The fan's exhaust runs through an open channel in the chassis to a grille in the side wall. It needs a roof. Coordinates are from the robot's centre at floor level: x left, y rearward, z up.

The channel's walls end at z 54. The front one runs through (47, 72), (108, 72), (131.5, 61); the rear one through (47, 97), (70, 97), (96.5, 108). Between their inner faces there are 23.5 mm at the top near the fan. The fan's outlet enters there, up to x 50, and its top is at z 33; the space above it is open and must be shut.

Screw posts for 2.9 mm screws end at z 54, at (62, 97) and (120, 66.4). The outer shell is lowered past afterwards; inside, its radius is 147.4. The fan's lead, a bundle 2.9 mm thick, crosses the roof along y at x 79.6, y 82, and must stay there. 50,000 a year.

Behind the fan the pressure is low, so a thin lid on two screws is enough: ABS, 1.6 mm, moulded in a straight pull.

Its outline follows the channel's walls and lies 1.2 mm beyond their middle lines, so it rests on them everywhere. Toward the shell it ends in an arc near radius 145. That leaves about 2 mm for lowering the shell, and some exhaust air will leak into the body through this slit. I accept that, as the grille is the easier way out.

A tongue hangs from the roof at x 47.2 to 49 and ends 0.3 mm above the fan's outlet. It is 22.4 mm wide, about 0.5 mm clear of each wall, so it drops in without force.

On top stand two ribs, 6 mm high and 3.2 mm apart, that hold the fan's lead. Round ears, 8 mm across, carry the screws.

CAD program (FreeCAD, mm):

```python
"""Duct cover."""

import math
import FreeCAD as App
import Part
from FreeCAD import Vector

THIN = 1.6
DRAFT, RIB_DRAFT = 1.0, 0.6
BIG = dict(d=2.9, pilot=2.3, clear=3.2, boss=6.0)  # ST2.9 tapping screw
VENT_AT = 126.5
WIRE_X = 79.6
DUCT_FORK_Y = 82
FAN_Z = 41
DUCT_FRONT, DUCT_BACK, DUCT_Z = [(47, 72), (108, 72), (131.5, 61)], [(47, 97), (70, 97), (96.5, 108)], 54
DUCT_SCREWS = [(62, 97), (120, 66.4)]
SIDES = (1, -1)


def polar(r, bearing):
    return r * math.sin(math.radians(bearing)), -r * math.cos(math.radians(bearing))


def rect(x0, x1, y0, y1, z):
    return Part.makePolygon([Vector(x0, y0, z), Vector(x1, y0, z), Vector(x1, y1, z), Vector(x0, y1, z), Vector(x0, y0, z)])


def prism(x0, x1, y0, y1, z0, z1, taper=DRAFT):
    """The rectangle drawn from z0 to z1, narrowing toward z1."""
    t = abs(z1 - z0) * math.tan(math.radians(taper))
    return Part.makeLoft([rect(x0, x1, y0, y1, z0), rect(x0 + t, x1 - t, y0 + t, y1 - t, z1)], True, True)


def wire_fork(at, turn, gap, z):
    """Two ribs that stand on a face at z and hold a lead between them; at turn 0 the lead runs along x."""
    place = App.Placement(Vector(*at, 0), App.Rotation(Vector(0, 0, 1), turn))
    ribs = []
    for s in SIDES:
        y0, y1 = sorted((s * gap / 2, s * (gap / 2 + 1.4)))
        ribs.append(prism(-2.5, 2.5, y0, y1, z - 0.5, z + 6).transformed(place.toMatrix()))
    return ribs


def make_duct_cover():
    (x, y0), (_, y1) = DUCT_FRONT[0], DUCT_BACK[0]
    front = [Vector(u, v - 1.2, DUCT_Z) for u, v in DUCT_FRONT]
    back = [Vector(u, v + 1.2, DUCT_Z) for u, v in DUCT_BACK]
    arc = Part.Arc(front[-1], Vector(*polar(144.8, VENT_AT), DUCT_Z), back[-1]).toShape()
    sides = Part.makePolygon(back[::-1] + front).Edges
    edge = Part.Wire(sides + [arc])
    plate = Part.Face(edge).extrude(Vector(0, 0, THIN))

    parts = [Part.makeCylinder(4, THIN, Vector(*at, DUCT_Z)) for at in DUCT_SCREWS]
    parts.append(prism(x + 0.2, x + 2, y0 + 1.3, y1 - 1.3, DUCT_Z, FAN_Z - 7.7, RIB_DRAFT))  # closes the duct above the fan's outlet
    parts += wire_fork((WIRE_X, DUCT_FORK_Y), 90, 3.2, DUCT_Z + THIN)
    cover = plate.multiFuse(parts).removeSplitter()

    for at in DUCT_SCREWS:
        cover = cover.cut(Part.makeCylinder(BIG["clear"] / 2, THIN + 2, Vector(*at, DUCT_Z - 1)))
    return cover


result = make_duct_cover()
Part.show(result)
```
